This link turns on a robot's pedestal and carries the shoulder. Datum: upright axis and pedestal top. A hollow reducer's case bolts on from below at 51 up (spigot 199, sixteen M8 on 233). Its centre gear, 164 across and 112 to 128 up, meets the pinion of a motor (130 square, spigot 110) standing 45 behind and 92 to the far side, face at 201. Above the gear sits a 90 x 10 bearing, and leads rise through a 60 mm tube. The shoulder axis lies 170 forward and 295 up; its reducer (spigot 190, twelve M8 on 204) seats 24 to the near side, its motor 30 to the far side. Overruns put 24 kN on stops 128 from the shoulder axis, and 31 kN, about 45 up, on a pin with a 24 mm shank, 144 forward. Eight foot bolts, 148 from the upright axis, need a straight key from above. 150 a year, tooling below 8,000 euro.

Two reducers, two motors and a closed gear room in one piece mean a casting. The tooling limit points to sand. I choose ductile iron because of the pin: 31 kN on a socket 24 x 32 is 40 MPa on average, but it strikes 61 below the socket's middle, and that lever brings the mouth to some 500 MPa. Grey iron would crack there. Ductile iron, which yields at about 320, gives a little and passes the load deeper, so the socket must be gauged after such a hit, before a new pin goes in.

The mould parts on the upright mid-plane through the upright axis. One core forms gear chamber, cable way and the motor's neck. A second must form the space between the web and that neck with its pad, 15 wide at the pad, because the mould can't draw past them. The round pad for the leads' clip, 5 high on the near side, must be a loose piece on the pattern. The shoulder stands on a 24 mm web, with a 42 mm leg in front that also holds the pin's socket, and a slanted rib on the near side. A window through rib and web lets the leads out.

Two cast posts meet the shoulder's stops, each propped by a ramp outside or behind it. The brim, 150 in radius, hangs over the foot bolts, so one 24 mm scallop is cut in it; turning the link brings it over each bolt. Machined faces carry 3 mm of stock, the shoulder reducer's seat 2.

The model, in CadQuery:

```python
"""Turret."""

import math
import cadquery as cq

J2_X, J2_H = -170, 295
STOCK = 3  # on the machined faces of castings
DRAFT = 1.5
LEAD = 0.5  # chamfer at bores and spigots
RING_FLOAT = 0.5
CASE_PIN = (6, 16, 8)
SLOT_PLAY = 0.05
SLOT_FLOAT = 1
ZERO_D = 6
EAR_W = 24
EAR_T = 24
PITCH = {3: 0.5, 4: 0.7, 5: 0.8, 6: 1, 8: 1.25, 10: 1.5, 12: 1.75, 16: 2}
TAP_DRILL = {3: 2.5, 4: 3.3, 5: 4.2, 6: 5, 8: 6.8, 10: 8.5, 12: 10.2, 16: 14}
CLEAR = {3: 3.4, 4: 4.5, 5: 5.5, 6: 6.6, 8: 9, 10: 11, 12: 13.5, 16: 17.5}
PLUG_M = 10
# The catalogue sizes of the bought units
BIG_MOTOR = dict(name="AC servo motor 130 frame, 400 V 2 kW, 9.55 N m at 2000 rpm, 3000 rpm at most, 24 V brake, absolute encoder", grams=8400, frame=130, flange=12, pcd=145, m=8, pilot=110, pilot_l=5, stator=88, brake=143, cap=76, length=180,
                 shaft=22, shaft_l=55, key=(6, 2.5), end_m=8, seal=115, power=((132, 0, 72), (0, 0, -1)), signal=((105, 0, 163), (1, 0, 0)))
J1_RV = dict(name="cycloidal reducer, hollow, size 100C, 36.75 to 1, 980 N m", grams=19500, od=250, flange=22, pcd=233, n=16, body=199, spigot=15, back=45, front=23, carrier=170, out=27, bore=72, ratio=36.75, m=12, pin=(68, 20), case_pin=11)
J2_RV = dict(name="cycloidal reducer, size 125N, 161 to 1, 1225 N m", grams=13900, od=222, flange=20, pcd=204, n=12, body=190, spigot=12, back=12, front=82, carrier=160, out=89, bore=38, ratio=161, m=8, pin=(62, 150), case_pin=160)
CASE_M = 8
FOOT_BOLT = (90, 118)
J1_ZERO_AT = (-127, 50)
STOP_PIN_R = 144
SHANK_D = 24
SHANK_L = 32
SHANK_LOW = 90
SHANK_M = 8
PRY_D = 8
J1_SEAT = 51
SKIRT_R, BRIM_R, BRIM_LOW, BRIM_HIGH, DRUM_R, DECK_H = 125, 150, 97, 110, 121, 157
CHAMBER_TOP, HUB_D, HUB_LOW = 144, 112, 131  # gear chamber
GEAR_MODULE = 2
PINION_Z = 22
CENTRE_Z = 80
GEAR_LOW = 112
J1_MOTOR_ANGLE, J1_MOTOR_H, NECK_D, NECK_BORE, MOTOR_PAD_T = 64, 201, 84, 58, 18
J2_SEAT, J2_BOSS_R, J2_BOSS_BACK, J2_MOTOR_Y = -24, 122, 20, 30
WEB_HALF, LEG_HALF, RIB_Y = 12, 21, -58
WEB_OUTLINE = [(-170, 150), (-170, 400), (-118, 404, 40), (-33, 352, 30), (-4, 304, 30), (112, 196, 30), (118, 150)]
LEG_OUTLINE = [(-168, 88.5, 5), (-168, 135, 30), (-222, 190), (-80, 230), (-80, 112), (-120, 112), (-120, 88.5)]
RIB_OUTLINE = [(-58, 283, 6), (17, 283, 14), (121, 194, 16), (128, 104), (78, 104), (56, 157, 20), (-18, 236, 14), (-70, 236, 6)]
WINDOW_OUTLINE = [(-80, 158, 6), (-80, 214, 12), (-62, 235, 12), (-19, 235, 14), (53, 158, 5)]
J2_POST_Y, J2_RAMP = -86, (24, 28)  # tip of the stop posts; run and fall of the ramp beside the rear one
J2_FRONT_RAMP = (36, 62)  # likewise behind the front one
SCALLOP_ANGLE, SCALLOP_D = 115, 24  # turned over each foot bolt, it lets a straight key past the brim
TURRET_CLIP_AT = (18, -102)
BRIM_HOLES = [(-73, -117), (-73, 117)]  # hold the casting on the mill
J1_FILL_AT, J1_DRAIN_AT, J1_DRAIN_Y, J2_FILL_R = (-52, 132), (-23, 80), 120, 80  # grease plugs
BIG_BEARING = (70, 90, 10)  # 61814: bore, outside, width
OIL_SEAL = (60, 80, 8)  # DIN 3760
J2_LUG = dict(r=128, angle=92, half=10, y=-62, zero=92, stops=(-82, 162))  # stop lug on the arm that the shoulder swings, with a crush cup at each end; stops: the arm's angles at which the cups touch
LUG_ROOT = -114
POST_W = 24
POST_ROOT = -50
CUP_L = 22
WAYS = {"+X": (1, 0, 0), "-X": (-1, 0, 0), "+Y": (0, 1, 0), "-Y": (0, -1, 0), "+Z": (0, 0, 1), "-Z": (0, 0, -1)}
ON_AXIS = ((0, 0),)
LEAN = math.tan(math.radians(DRAFT))


def polar(r, angle, about=(0, 0)):
    return about[0] + r * math.cos(math.radians(angle)), about[1] + r * math.sin(math.radians(angle))


def ring(pcd, count, start=0, about=(0, 0)):
    return [polar(pcd / 2, start + 360 * k / count, about) for k in range(count)]


def flipped(point):
    """A point of a unit that looks along -z or -x, as its neighbour sees it."""
    return point[0], -point[1]


def on(way, level, points=ON_AXIS):
    """Planes at that level which look along way. Points are (y, z), (x, z) or (x, y)."""
    k = "XYZ".index(way[1])
    return [cq.Plane((*p[:k], level, *p[k:]), (1, 0, 0) if k else (0, 1, 0), WAYS[way]) for p in points]


def radial(way, level, point, about=(0, 0)):
    """A plane as from on(), whose x points away from about."""
    spot, centre = on(way, level, [point, about])
    return cq.Plane(spot.origin, spot.origin - centre.origin, spot.zDir)


def placed(tool, spots):
    """Copies of a solid, one on each plane."""
    return cq.Workplane().newObject([tool.val().moved(cq.Location(spot)) for spot in spots])


def outline(points):
    """A closed wire through corners (u, v), or (u, v, radius)."""
    if sum(a[0] * b[1] - a[1] * b[0] for a, b in zip(points, [*points[1:], points[0]])) < 0:
        points = points[::-1]
    face = cq.Face.makeFromWires(cq.Wire.makePolygon([cq.Vector(*p[:2]) for p in points], close=True))
    for u, v, radius in (p for p in points if len(p) > 2):
        corner = min(face.Vertices(), key=lambda vertex: (vertex.Center() - cq.Vector(u, v)).Length)
        face = face.fillet2D(radius, [corner])
    return face.outerWire()


def disc(d, at):
    return cq.Wire.makeCircle(d / 2, cq.Vector(*at), cq.Vector(0, 0, 1))


def upright(wire, y=0):
    """The wire with its u along x and its v along z."""
    return wire.moved(cq.Location(cq.Plane.named("XZ", (0, y, 0))))


def boss(wire, start, end, edge=0):
    """A cast pad that narrows by the draft from start to end along y, where its edge is rounded."""
    tip = wire.offset2D(-abs(end - start) * LEAN, "intersection")[0]
    pad = cq.Workplane(obj=cq.Solid.makeLoft([upright(wire, start), upright(tip, end)]))
    if edge:
        pad = pad.faces(">Y" if end > start else "<Y").edges().fillet(edge)
    return pad


def spun(profile):
    """A solid of revolution about z; the profile is (radius, height), or (radius, height, fillet)."""
    return cq.Workplane("XZ").newObject([upright(outline(profile))]).toPending().revolve(360, (0, 0), (0, 1))


def turned(axis, profile, points=ON_AXIS):
    return placed(spun(profile), on("+" + axis, 0, points))


def seat(spots, d, rise, lead=0):
    """A round recess, face or bore with its floor on the plane"""
    r = d / 2
    mouth = [(r, rise - lead), (r + lead, rise)] if lead else [(r, rise)]
    return placed(spun([(0, 0), (r, 0), *mouth, (0, rise)]), spots)


def flat(spots, long, wide, rise, corner):
    """A rectangular one"""
    return placed(cq.Workplane().rect(long, wide).extrude(rise).edges("|Z").fillet(corner), spots)


def holes(spots, d, depth, kind="clear", sink=None):
    """kind: clear, tap, tap through, ream (down to the drill's cone), ream through; sink: a counterbore (across, high) above the plane"""
    r = d / 2
    mouth = [(r, 0), (sink[0] / 2, 0), (sink[0] / 2, sink[1]), (0, sink[1])] if sink else [(r, 0), (0, 0)]
    if kind in ("tap", "ream"):
        # A blind thread is drilled three pitches deeper, a reamed hole 2 mm.
        core = (TAP_DRILL[d] if kind == "tap" else d - 0.25) / 2
        deep = depth + (3 * PITCH[d] if kind == "tap" else 2)
        bottom = [(0, -deep - 0.6 * core), (core, -deep), (core, -depth), (r, -depth)]
    else:
        bottom = [(0, -depth), (r, -depth)]
    return placed(spun([*bottom, *mouth]), spots)


def pin_slots(spots, pin):
    """Slots that slip over the dowels' free ends. Each points at what centres the joint, so its dowel only clocks it."""
    long, wide = pin[0] + SLOT_FLOAT, pin[0] + SLOT_PLAY
    lead = cq.Workplane().slot2D(long + 2 * LEAD, wide + 2 * LEAD).extrude(-LEAD, taper=45)
    return placed(cq.Workplane().slot2D(long, wide).extrude(-pin[2] - 0.5).union(lead), spots)


def plug_holes(spots, depth, face=0):
    """Ports for grease plugs; face: the depth of a spot face for the copper ring."""
    return holes(spots, PLUG_M, depth, "tap through", (20, face) if face else None)


J2_AT = (J2_X, J2_H)
J1_MOTOR_AT = polar(GEAR_MODULE * (PINION_Z + CENTRE_Z) / 2, J1_MOTOR_ANGLE)
J1_BEARING_TOP, CABLE_WAY_D = HUB_LOW + BIG_BEARING[2], OIL_SEAL[1] - 10
SHANK_MIDDLE = SHANK_LOW + SHANK_L / 2


def case_points(unit, about=(0, 0)):
    return ring(unit["pcd"], unit["n"], 0, about)


def case_pin(unit, about=(0, 0)):
    return polar(unit["pcd"] / 2, unit["case_pin"], about)


def zero_point(lug, about=(0, 0)):
    return polar(lug["r"], lug["zero"], about)


def stop_post(lug, turn, about, root, tip, fall, beside=0, behind=0):
    """The post that a cup meets squarely. A ramp, outside it or behind it, falls from its tip."""
    side, face, long = math.copysign(1, turn), CUP_L - (root - LUG_ROOT) * LEAN, POST_W + behind
    inner, outer = lug["r"] - POST_W / 2, lug["r"] + POST_W / 2 + beside
    near, far = side * face, side * (face + long)
    post = boss(outline([(inner, near, 3), (outer, near, 3), (outer, far, 3), (inner, far, 3)]), root, tip, 2)
    ridge = (lug["r"] + POST_W / 2 - 2, tip, side * (face + POST_W - 2))
    slope = cq.Plane(ridge, None, (fall * bool(beside), -beside - behind, side * fall * bool(behind)))
    post = post.cut(cq.Workplane(slope).rect(400, 400).extrude(200))
    # the frame of the lug's end, whose x is radial, when the lug has turned so far toward the post
    angle = -lug["angle"] - math.copysign(lug["half"], turn) - turn
    return post.rotate((0, 0, 0), (0, 1, 0), angle).translate((about[0], 0, about[1]))


def motor_points(motor, about=(0, 0)):
    return ring(motor["pcd"], 4, 45, about)


TURRET_CUTS = {
    "J1 face": seat(on("-Z", J1_SEAT), 2 * SKIRT_R + 6, STOCK),
    "J1 pilot": seat(on("-Z", J1_SEAT + J1_RV["spigot"] + 1), J1_RV["body"], J1_RV["spigot"] + 1, 1),
    "hub face": seat(on("-Z", HUB_LOW), HUB_D + 4, STOCK),
    "bearing seat": seat(on("-Z", J1_BEARING_TOP + RING_FLOAT), BIG_BEARING[1], BIG_BEARING[2] + RING_FLOAT, LEAD),
    "seal seat": seat(on("-Z", J1_BEARING_TOP + OIL_SEAL[2] + 2), OIL_SEAL[1], OIL_SEAL[2] + 2 - RING_FLOAT, LEAD),
    "J1 case screws": holes(on("-Z", J1_SEAT, case_points(J1_RV)), CASE_M, 16, "tap"),
    "stop pin": holes(on("-Z", SHANK_LOW, [(-STOP_PIN_R, 0)]), SHANK_D, SHANK_L, "ream", (SHANK_D + 6, 4)),
    "stop pin screw": holes(on("-X", LEG_OUTLINE[0][0], [(0, SHANK_MIDDLE)]), SHANK_M, -STOP_PIN_R - SHANK_D / 2 - LEG_OUTLINE[0][0] + 1, "tap through"),
    "pry hole": holes(on("+Y", LEG_HALF, [(-STOP_PIN_R, SHANK_LOW + SHANK_L + 2)]), PRY_D, LEG_HALF),
    "J1 case pin": pin_slots([radial("-Z", J1_SEAT, flipped(case_pin(J1_RV)))], CASE_PIN),
    "J1 zero hole": holes(on("-Z", BRIM_LOW - 1, [J1_ZERO_AT]), ZERO_D, BRIM_HIGH - BRIM_LOW + 4, "ream through"),
    "scallop": seat(on("-Z", BRIM_HIGH + 3, [polar(math.hypot(*FOOT_BOLT), SCALLOP_ANGLE)]), SCALLOP_D, BRIM_HIGH - BRIM_LOW + 4),
    "brim holes": holes(on("-Z", BRIM_LOW - 1, BRIM_HOLES), CLEAR[6], BRIM_HIGH - BRIM_LOW + 4),
    "J1 motor face": flat(on("+Z", J1_MOTOR_H, [J1_MOTOR_AT]), BIG_MOTOR["frame"] + 6, BIG_MOTOR["frame"] + 6, STOCK + 3, 10),
    "J1 motor pilot": seat(on("+Z", J1_MOTOR_H - BIG_MOTOR["pilot_l"] - 1, [J1_MOTOR_AT]), BIG_MOTOR["pilot"], BIG_MOTOR["pilot_l"] + 1, LEAD),
    "J1 motor screws": holes(on("+Z", J1_MOTOR_H, motor_points(BIG_MOTOR, J1_MOTOR_AT)), 8, MOTOR_PAD_T + 3, "tap through"),
    "clip screw": holes(on("+Z", DECK_H + 2, [TURRET_CLIP_AT]), 6, 10, "tap", (20, STOCK + 1)),
    "J2 face": seat(on("-Y", J2_SEAT, [J2_AT]), J2_RV["od"] + 4, 38),
    "J2 pilot": seat(on("-Y", J2_SEAT + J2_RV["spigot"] + 2, [J2_AT]), J2_RV["body"], J2_RV["spigot"] + 2, 1),
    "J2 motor bore": seat(on("-Y", J2_MOTOR_Y + STOCK + 1, [J2_AT]), BIG_MOTOR["pilot"], J2_MOTOR_Y + STOCK + 3),
    "J2 case screws": holes(on("-Y", J2_SEAT, case_points(J2_RV, J2_AT)), CASE_M, 18, "tap"),
    "J2 case pin": pin_slots([radial("-Y", J2_SEAT, case_pin(J2_RV, J2_AT), J2_AT)], CASE_PIN),
    "J2 zero hole": holes(on("-Y", -EAR_T, [zero_point(J2_LUG, J2_AT)]), ZERO_D, EAR_T, "ream through"),
    "J2 motor face": seat(on("+Y", J2_MOTOR_Y, [J2_AT]), 186, STOCK),
    "J2 motor pilot": seat(on("+Y", J2_MOTOR_Y - BIG_MOTOR["pilot_l"] - 1, [J2_AT]), BIG_MOTOR["pilot"], BIG_MOTOR["pilot_l"] + 1, LEAD),
    "J2 motor screws": holes(on("+Y", J2_MOTOR_Y, motor_points(BIG_MOTOR, J2_AT)), 8, 16, "tap"),
    "J1 fill plug": plug_holes(on("+Y", DRUM_R, [J1_FILL_AT]), 42, STOCK + 1),
    "J1 drain plug": plug_holes(on("+Y", J1_DRAIN_Y, [J1_DRAIN_AT]), 24, SKIRT_R - J1_DRAIN_Y),
    "J2 fill plug": plug_holes(on("+Y", J2_MOTOR_Y, [polar(J2_FILL_R, 90, J2_AT)]), J2_MOTOR_Y - J2_SEAT - J2_RV["spigot"]),
}


def turret_outside():
    body = spun([(0, J1_SEAT - STOCK), (SKIRT_R, J1_SEAT - STOCK), (SKIRT_R, BRIM_LOW - 1, 4), (BRIM_R, BRIM_LOW + 1, 4), (BRIM_R, BRIM_HIGH, 5), (DRUM_R + 6, BRIM_HIGH + 2, 14), (DRUM_R, DECK_H - 1, 6), (0, DECK_H + 3)])
    for side in (-1, 1):
        body = body.union(boss(outline(WEB_OUTLINE), 0, side * WEB_HALF, 4))
        body = body.union(boss(outline(LEG_OUTLINE), 0, side * LEG_HALF, 4))
    pad_low = J1_MOTOR_H - MOTOR_PAD_T
    body = (
        body.union(boss(outline(RIB_OUTLINE), 0, RIB_Y, 5))
        .union(boss(disc(2 * J2_BOSS_R, J2_AT), 0, J2_SEAT - 2, 4))
        .union(boss(disc(2 * J2_BOSS_R, J2_AT), 0, J2_BOSS_BACK, 8))
        .union(boss(disc(182, J2_AT), J2_BOSS_BACK, J2_MOTOR_Y + STOCK))
        .union(stop_post(J2_LUG, J2_LUG["stops"][0], J2_AT, POST_ROOT, J2_POST_Y, beside=J2_RAMP[0], fall=J2_RAMP[1]))
        .union(stop_post(J2_LUG, J2_LUG["stops"][1], J2_AT, -WEB_HALF, J2_POST_Y, behind=J2_FRONT_RAMP[0], fall=J2_FRONT_RAMP[1]))
        .union(boss(disc(EAR_W, zero_point(J2_LUG, J2_AT)), 0, -EAR_T, 2))
        .union(boss(disc(24, J1_FILL_AT), 70, DRUM_R + STOCK))
        .union(turned("Z", [(0, BRIM_LOW + 3), (NECK_D / 2, BRIM_LOW + 3), (NECK_D / 2, pad_low - 14, 10), (NECK_D / 2 + 16, pad_low + 1), (0, pad_low + 1)], [J1_MOTOR_AT]))
        .union(cq.Workplane("XY", origin=(*J1_MOTOR_AT, pad_low)).rect(BIG_MOTOR["frame"], BIG_MOTOR["frame"]).extrude(MOTOR_PAD_T + STOCK).edges("|Z").fillet(12))
        .union(cq.Workplane("XY", origin=(*TURRET_CLIP_AT, DECK_H - 6)).circle(9).extrude(8 + STOCK))
    )
    window = upright(outline(WINDOW_OUTLINE), LEG_HALF + 2)
    return (
        body.cut(cq.Workplane("XZ").newObject([window]).toPending().extrude(LEG_HALF + 2 - (RIB_Y - 2)))
        .cut(turned("Y", [(0, J2_SEAT - 3), (J2_RV["body"] / 2 - STOCK, J2_SEAT - 3), (J2_RV["body"] / 2 - STOCK - 1, -12), (60, -12), (58, 0), (0, 0)], [J2_AT]))
        .cut(turned("Y", [(0, 0), (44, 0), (46, J2_MOTOR_Y + 4), (0, J2_MOTOR_Y + 4)], [J2_AT]))
    )


def turret_room():
    """Gear chamber, cable way and the motor's neck"""
    r, seal = J1_RV["body"] / 2 - STOCK, CABLE_WAY_D / 2
    chamber = spun([(0, J1_SEAT - STOCK), (r, J1_SEAT - STOCK), (r, J1_SEAT + 13), (r + 8, J1_SEAT + 34), (r + 8, CHAMBER_TOP, 12), (HUB_D / 2, CHAMBER_TOP, 5), (HUB_D / 2, HUB_LOW - STOCK), (seal, HUB_LOW - STOCK), (seal, DECK_H + 6), (0, DECK_H + 6)])
    neck = turned("Z", [(0, GEAR_LOW - 4), (NECK_BORE / 2 - 2, GEAR_LOW - 4), (NECK_BORE / 2, GEAR_LOW + 8), (NECK_BORE / 2, J1_MOTOR_H + STOCK), (0, J1_MOTOR_H + STOCK)], [J1_MOTOR_AT])
    return chamber.union(neck)


turret = turret_outside().cut(turret_room())
for room in TURRET_CUTS.values():
    turret = turret.cut(room)

result = turret
```
